A trombone's drain valve is opened by a small lever, and this is the bearing on which the lever turns through 20°. It runs on a fixed screw shank of 2.5 mm diameter, between two posts whose faces are 14.2 mm apart. Measured from midway between them, the lever is 3 mm thick, centred, and has a 3.9 mm eye in which the bearing is fixed. A spring coil of 4.3 mm inside diameter sits round the bearing on each side, starting 2.5 mm from the middle, and tightens slightly as the lever opens. An accidental 30 N press on the lever, across the axis, lands 27 mm to one side of the middle and so tilts the bearing. Breath water drips nearby. Make 4,000 a year.

The valve's pad must land on the same spot each time, so the bearing is as long as the posts allow: 14 mm, with 0.2 mm of end float. The reamed 2.6 mm bore gives 0.1 mm of play on the shank. The press tilts it with 30 x 27 = 810 N mm, which its two ends take as 810 / 14 = 58 N each, in opposite directions. They also share the press itself, 30 / 2 = 15 N each, so the press alone loads the nearer end with 58 + 15 = 73 N and the other with 58 - 15 = 43 N.

The outside is 3.8 mm, which gives solder room in the lever's eye and leaves the coils 0.25 mm a side to tighten into. A collar, 4.6 mm in diameter and 0.5 mm wide, stops the lever exactly at mid-length for brazing. It ends 2 mm from the middle, clear of the coil.

Nickel silver resists the damp and brazes well. The piece is drilled, reamed, turned and parted from bar in one chucking.

The part in FreeCAD (millimetres):

```python
"""Key hub, along z from one end at z = 0; the middle between the posts is at z = 7."""

import FreeCAD as App
import Part
from FreeCAD import Vector

PIVOT_D = 2.6
HUB_D, HUB_L = 3.8, 14  # 0.2 of end float between the posts
HUB_COLLAR_D, HUB_COLLAR_L = 4.6, 0.5  # centres the hub in the lever
LEVER_T = 3

collar = Part.makeCylinder(
    HUB_COLLAR_D / 2,
    HUB_COLLAR_L,
    Vector(0, 0, (HUB_L - LEVER_T) / 2 - HUB_COLLAR_L),
)

hub = Part.makeCylinder(HUB_D / 2, HUB_L).fuse(collar)
hub = hub.cut(Part.makeCylinder(PIVOT_D / 2, HUB_L))

result = hub
Part.show(result)
```
